A delivery robot's sensor head has a flat aluminium roof, 592 mm wide and 150 mm deep, wrapped on its front and both sides by an upright acrylic band 3 mm thick. Between roof edge and band is a 1 mm gap, and the band's top stands 0.4 mm above the roof; its front corners have a 9 mm outer radius. This part keeps rain out of that gap, and out of the bend reliefs that cut 5 mm into the roof's edges. The band moves up to 1 mm with heat, and it is drawn off forward for service while the roof stays. Antennas and a camera's foot come within 14 mm of the roof's front edge and 46 mm of its sides. 25 a year, in full sun, on a white body.

The gap runs round three sides, and a joint at a corner is where rain would find its way in. So the seal is one U-shaped piece, laser cut from 2 mm sheet. It needs no tool, though the inside of the U is scrap. EPDM stands sun and rain, and in white it matches the body.

The strip is 13 mm wide. Nine of these lie on the roof, which covers the 5 mm reliefs and leaves 4 mm of sound glue line behind them. The other four reach over the gap and the band's full thickness, flush with its outside. The outer corners follow the band's 9 mm radius.

It is glued to the roof only. The acrylic can then creep under it with heat, and slide out forward without tearing anything. Because the band stands 0.4 mm proud, the overhang is bent up slightly and rests on it. At 2 mm thick it still bends that much easily.

The part in OpenSCAD (millimetres):

```openscad
// Roof seal. Glued on the roof, it covers the bend reliefs and laps over the band's top edge.
//
// Drawn in its place on the robot: X forward, Y to the left, Z up, from the ground under the rear axle.
// The roof's top lies at z = 1005, its front edge at x = 965.

$fn = 96;

HALF = 300;
TOWER_X = 815;
FRONT_X = 966;
BAND_T = 3;
COVER_Z = 1005;
ROOF_SEAL = [13, 2];

w = ROOF_SEAL[0];
t = ROOF_SEAL[1];
front = FRONT_X + BAND_T;

// An outline that is the same for +y and -y, its front corners rounded.
module both_ways(back, front, half, r) {
    hull() {
        translate([back, -half])
            square([1, 2 * half]);
        for (side = [-1, 1])
            translate([front - r, side * (half - r)])
                circle(r);
    }
}

translate([0, 0, COVER_Z])
    linear_extrude(t)
        difference() {
            both_ways(TOWER_X, front, HALF, 9);
            both_ways(TOWER_X - 1, front - w, HALF - w, 2);
        }
```
